Design the left half of the passage that leads sound from a driver into a horn on a drone's back. The right half mirrors it about the vertical middle plane.

Datum: the centre of the round seat on the cover, which takes a 26.6 mm duct and faces forward, 41° above the horizon. The driver's 13 mm hole opens in that seat, 5 mm below its centre along the slope.

The horn's flare begins 41 mm ahead of the datum and 17 mm above it, facing forward and 8° down. Its rear edge is a rounded rectangle, 40.2 wide and 33.4 high outside, with a 1.3 mm wall. Inside that edge lies a rain membrane, 37.4 by 30.6 mm, which the duct's end must support all round.

The 20 g horn hangs partly on this joint; a hard landing is 5 g. It is rained on and must not leak sound. Yearly need: 4,000.

The passage turns through almost 50° in about 45 mm and widens as it goes. No core could be drawn from it whole, so it is split on its plane of symmetry. Each half leaves the mould sideways, and the two are welded.

Inside, the section grows from a 24 mm circle at the seat to a rounded rectangle about 36 by 29 mm at the flare. The wall is 1.3 mm of PC-ABS, but thins to about 0.8 mm in the floor just behind the rim; the horn puts at most 1 N on it in a 5 g landing.

The front end carries a rim 2.4 mm long that stands 1.6 mm proud of the tube. That makes the end face 2.9 mm wide, and about 2.6 mm at the bottom, where the bore runs lower. The membrane laps 0.8 mm onto its inner part, but only about 0.5 mm at the bottom, and the flare's edge is bonded outside the membrane. On a plain 1.3 mm end the flare would overlap the tube by only 0.4 mm. The rim is drafted from the split.

The part in FreeCAD (millimetres):

```python
"""Left duct. x points aft, z up, and the left side is -y; the brief's datum, the centre of the round seat, lies at (-60.2, 0, 124.1)."""

import FreeCAD as App
import Part
from FreeCAD import Vector
from math import copysign, cos, pi, radians, sin, tan

WALL = 1.3  # shells
DISC_AT = Vector(-63.5, 0, 120.3)
DISC_SLOPE = 49
THROAT_UP = 5
THROAT_R = 13.3
DUCT = [(-63.5, 144.5, -78.5, 120.5, 15.2, 15, 2.3), (-81, 153.2, -88.3, 123.7, 17.6, 17.2, 2.8), (-101, 157, -96.8, 125.7, 19.4, 19, 3.4)]
RING_L = 2.4
RING_PROUD = 1.6
Y = Vector(0, 1, 0)


def oval(centre, along, across, fullness, taper=0, count=24):
    """A smooth section: half its length and its reach to either side, as vectors. Fullness 2 is an ellipse."""
    points = []
    for k in range(count):
        angle = 2 * pi * (k + 0.5) / count - pi / 2
        c, s = (copysign(abs(f) ** (2 / fullness), f) for f in (cos(angle), sin(angle)))
        points.append(centre + along * c + across * (s * (1 + taper * c)))
    curve = Part.BSplineCurve()
    curve.interpolate(Points=points, PeriodicFlag=True, Parameters=[float(k) for k in range(count + 1)])
    return Part.Wire([curve.toShape()])


def horn_section(row, wall=0, on=0):
    """A section of the horn, less a wall, moved on toward the mouth."""
    x0, z0, x1, z1, top, bottom, fullness = row
    half = Vector(x0 - x1, 0, z0 - z1) * 0.5
    up = Vector(half).normalize()
    centre = Vector(x0 + x1, 0, z0 + z1) * 0.5 + up.cross(Y) * on
    width = Y * ((top + bottom) / 2 - wall)
    return oval(centre, half - up * wall, width, fullness, (top - bottom) / (top + bottom), 32)


def throat_row():
    up = Vector(cos(radians(DISC_SLOPE)), 0, sin(radians(DISC_SLOPE)))
    top, bottom = (DISC_AT + up * (THROAT_UP + way * THROAT_R) for way in (1, -1))
    return top.x, top.z, bottom.x, bottom.z, THROAT_R, THROAT_R, 2


def ring_row():
    """The outside of the rim between duct and flare, at its front."""
    x0, z0, x1, z1, top, bottom, fullness = DUCT[-1]
    up = Vector(x0 - x1, 0, z0 - z1).normalize()
    a, b = (Vector(x, 0, z) + up * (way * RING_PROUD) + up.cross(Y) * RING_L for x, z, way in ((x0, z0, 1), (x1, z1, -1)))
    return a.x, a.z, b.x, b.z, top + RING_PROUD, bottom + RING_PROUD, fullness


def duct_body(wall=0):
    past = 3 if wall else 0
    sections = [horn_section(throat_row(), wall, -past), *[horn_section(row, wall) for row in DUCT[:-1]], horn_section(DUCT[-1], wall, 1 + past)]
    return Part.makeLoft(sections, True, False, False, 8)


def ring_prism(start, end, draft):
    """The length of the rim, extruded toward -y from one height to another; it narrows by the draft on its way."""
    x0, z0, x1, z1, *_ = ring_row()
    origin = Vector(x0 + x1, 0, z0 + z1) * 0.5
    up = Vector(x0 - x1, 0, z0 - z1).normalize()
    front = up.cross(Y)
    wires = []
    for height, inset in ((start, 0), (end, (end - start) * tan(radians(draft)))):
        u0, u1, v = -RING_L + inset, -inset, 30 - inset
        corners = [origin + front * u + up * w - Y * height for u, w in ((u0, -v), (u1, -v), (u1, v), (u0, v))]
        wires.append(Part.makePolygon(corners + corners[:1]))
    return Part.makeLoft(wires, True, True)


def make_left_duct():
    rim = Part.makeLoft([horn_section(ring_row(), 0.1, -RING_L - 0.5), horn_section(ring_row(), 0, 0.5)], True, True)
    rim = rim.common(ring_prism(-1, 30, 0.55))
    part = duct_body().fuse(rim)
    return part.cut(duct_body(WALL)).cut(Part.makeBox(150, 40, 80, Vector(-150, 0, 90)))


result = make_left_duct()
Part.show(result)
```
